- Job: gives a steel M5 thread in the plastic shroud of a car's radiator fan, for a hose bracket.
- Datum: the bolt's axis, on the floor of the shroud's pocket.
- Pocket: 28.3 x 17.4 mm, centred on the datum. Two small barbs overhang its short ends, 5.2 mm above the floor.
- Floor: polypropylene, bearing over the middle 22 mm of the length, with an 8 mm hole for the bolt.
- Bolt: M5 with a 7.5 mm shoulder. It comes up through the floor, seats its shoulder on the part and is tightened to 4 N m. The part must not turn.
- Environment: -40 to 105 °C, splash water and road salt.
- Quantity: 150,000 a year.

The thread is the heart of it. At 4 N m an M5 bolt pulls about 4 / (0.2 x 0.005) = 4,000 N. In 5 mm of thread, counting only half the cylinder as metal, that is 4,000 / 39 = 102 MPa of shear. Mild steel S235 yields in shear at about 135 MPa, so a flat 5 mm plate does without a welded or pressed nut.

The plate is 28 x 17 mm and snaps past the barbs into the pocket, with a few tenths of play. Its long sides stop it turning: 4 N m over roughly 20 mm puts about 200 N on the plastic walls. It bears on some 320 mm² of floor, and its 2.5 mm corner radii keep sharp corners off the plastic.

It is blanked from strip, drilled and tapped, then coated with zinc flake against salt.

CAD program (FreeCAD, mm):

```python
"""Nut plate."""

import FreeCAD as App
import Part
from FreeCAD import Vector

NUT_PLATE = (28, 17, 5)
NUT_PLATE_THREAD = 5


def make_nut_plate():
    length, width, thickness = NUT_PLATE
    plate = Part.makeBox(length, width, thickness, Vector(-length / 2, -width / 2, 0))
    vertical = [
        e for e in plate.Edges
        if abs(e.Vertexes[0].Z - e.Vertexes[1].Z) > thickness / 2
    ]
    plate = plate.makeFillet(thickness / 2, vertical)
    return plate.cut(Part.makeCylinder(NUT_PLATE_THREAD / 2, thickness))  # M5


result = make_nut_plate()
Part.show(result)
```
